Eight of these are wanted each year, two for each 0.37 kg access door on a greenhouse robot, to let the door turn 110° on fixed 5 mm pins. One pin stands 14 mm up from the floor and the other hangs 10 mm down from the frame, and the same block must serve both ends. The door's inner face lies 5 mm in front of the pin's axis; it is 4 mm thick and has two 3.4 mm holes 15 mm apart, 18 mm along the door from that axis. They lie one above the other, and their middle is 23.5 mm from the floor or, at the upper end, from the frame. On the far side of the axis a fixed jamb begins at 13 mm, and the place is sunny and humid.

The door weighs under 4 N, so a small print in ASA carries it easily. I print it standing on end, with the pivot bore upright, so the bore comes out round and needs no support.

The body is 10 mm thick, which puts its flat front on the door's inner face, 5 mm from the axis. Behind the pin it is rounded to a 5 mm radius about the same axis, so this end keeps 8 mm from the jamb at every angle. The bore is 5.4 mm for the 5 mm pin and leaves 2.3 mm of wall. It runs right through the 46 mm height, so one block fits either end, with 0.5 mm to spare at the floor and at the frame. The pins don't hold the door up: it sinks by that 0.5 mm, and the lower block then stands and turns on the floor, with under 4 N on some 250 mm² of its end.

Two 2.3 mm cross holes take 2.9 × 13 mm tapping screws through the door. These bite 9 mm and end inside the block.

The model, in CadQuery:

```python
"""Hinge block."""

import cadquery as cq

hex_r = 310  # from the robot's centre to the closed door's outer face
door_t = 4
door_pivot = (301, -125)
hinge_h, hinge_screw_y, hinge_screw_gap = 46, -107, 15


def make_hinge_block():
    reach, screw_y = hex_r - door_t - door_pivot[0], hinge_screw_y - door_pivot[1]
    block = cq.Workplane("XY").box(2 * reach, screw_y + 6, hinge_h, centered=(True, False, True))
    pivot_hole = cq.Workplane("XY").circle(5.4 / 2).extrude(hinge_h / 2, both=True)
    screw_holes = (
        cq.Workplane("YZ")
        .pushPoints([(screw_y, -hinge_screw_gap / 2), (screw_y, hinge_screw_gap / 2)])
        .circle(2.3 / 2)
        .extrude(reach, both=True)
    )
    return (
        cq.Workplane("XY")
        .circle(reach)
        .extrude(hinge_h / 2, both=True)
        .union(block)
        .cut(pivot_hole)
        .cut(screw_holes)
    )


result = make_hinge_block()
```
